This plate is the adjustable floor of a furnace loader's aiming head; a slide moves 40.7 mm crosswise on its top, and 60 plates a year are needed. From the centre of the top face (x forward), a front yoke takes M6 screws at (199, ±105) and (194.5, 0), M10 jacks pass at (194.5, ±130.5), a rear keeper takes M8 at (-194.5, ±131.5), and a screw post takes M6 at (±11.1, ±134.15) on either side. A bronze key 158 x 8.02 x 8 mm, centred at (-173, 1.85), must stand 4 mm proud, and accessories need M6 in the long edges at x = ±155.6. Four M5 screws at x = ±143, with mid-travel y of 98.35 and -94.65, clamp the slide with 3 kN each into nuts 16 x 12.7 x 6.35 mm that travel along; the base below comes within 0.3 mm. The jacks lift with 1.3 kN together, and the slide presses down 1.4 kN at x = 149, in clean-room air.

The plate must stay flat and hide four travelling nuts. I mill it from 12.7 mm 6061-T6 plate and anodise it; at 412.8 x 285.8 mm it reaches under yoke and keeper.

Each lock screw gets a through slot 5.56 mm wide with 41.7 mm between end centres, 1 mm more than the travel. Below it a 12.9 mm wide slot, 7 mm deep, keeps the nut from turning and leaves it 0.65 mm inside the underside. The remaining 5.7 mm of plate takes the clamping force.

The key seat is 8 mm wide and 4 mm deep, so the key presses in by 0.02 mm; its round ends suit an end mill. The jack holes are 11.5 mm, clear of the threads.

The slots weaken the front most. There the jacks give 1.3 kN x 45 mm = 59 N m, and about 145 mm of full-thickness width remains: 15 MPa.

The part in build123d (millimetres):

```python
"""Levelling plate."""

from build123d import *

PLATE = 12.7  # thickness of this plate
M6 = 6
M8 = 8
TABLE_L, TABLE_W = 412.8, 285.8
EDGE_X, EDGE_DEPTH = 155.6, 12  # accessory holes in the long edges
BAR_W = 27
LIP = 3.2
BAR_X = TABLE_L / 2 - (BAR_W - LIP) / 2  # middle of the foot of yoke and keeper
GUIDE_X = -173
GUIDE_L = 158
GUIDE_W = 8
GUIDE_SUNK = 4
KEEPER_SCREW_Y = 131.5
YOKE_SCREW_X = 199
YOKE_SCREW_Y = 105
JACK_Y = 130.5
JACK_HOLE = 11.5  # in the levelling plate
SLIDE_W = 206.4
LEDGE_Y, LOCK_X, PAIR_X = 96.5, 143, 11.1  # lock screws, and holes for the screw post on either hand
LOCK_SLOT = 5.56
NUT_SLOT = 12.9
NUT_SLOT_DEPTH = 7
LOCK_NUT_L = 16
POST_T = 17.5
POST_Y = (TABLE_W - POST_T) / 2
SHIFT = 18.5
HANGING = (Align.CENTER, Align.CENTER, Align.MAX)


def both(x, y):
    """A pair of places either side of the middle plane."""
    return [(x, -y), (x, y)]


def facing(origin, outward):
    return Plane(origin, z_dir=outward).location


LOCK_SCREWS = both(-LOCK_X, LEDGE_Y) + both(LOCK_X, LEDGE_Y)
POST_HOLES = both(-PAIR_X, POST_Y) + both(PAIR_X, POST_Y)
YOKE_HOLES = both(YOKE_SCREW_X, YOKE_SCREW_Y) + [(BAR_X, 0)]
SIDE_TRAVEL = POST_Y - POST_T / 2 - SLIDE_W / 2 + SHIFT
MID_Y, SLOT_L = SIDE_TRAVEL / 2 - SHIFT, SIDE_TRAVEL + 1  # the slide's place at half travel, and the run of its slots
LOCK_SLOTS = [(x, y + MID_Y) for x, y in LOCK_SCREWS]

with BuildPart() as plate:
    Box(TABLE_L, TABLE_W, PLATE, align=HANGING)
    with Locations(*POST_HOLES, *YOKE_HOLES):
        Hole(M6 / 2)
    with Locations(*both(-BAR_X, KEEPER_SCREW_Y)):
        Hole(M8 / 2)
    with Locations(*both(BAR_X, JACK_Y)):
        Hole(JACK_HOLE / 2)
    with Locations(*[facing((x, s * TABLE_W / 2, -PLATE / 2), (0, s, 0)) for x in (-EDGE_X, EDGE_X) for s in (-1, 1)]):
        Hole(M6 / 2, EDGE_DEPTH)
    with BuildSketch():
        with Locations((GUIDE_X, MID_Y)):
            SlotOverall(GUIDE_L, GUIDE_W, rotation=90)
    extrude(amount=-GUIDE_SUNK, mode=Mode.SUBTRACT)
    for length, width, depth in ((SLOT_L, LOCK_SLOT, PLATE), (SLOT_L + LOCK_NUT_L, NUT_SLOT, NUT_SLOT_DEPTH)):
        with BuildSketch(Plane.XY.offset(-PLATE)):
            with Locations(*LOCK_SLOTS):
                SlotCenterToCenter(length, width, rotation=90)
        extrude(amount=depth, mode=Mode.SUBTRACT)

result = plate.part
```
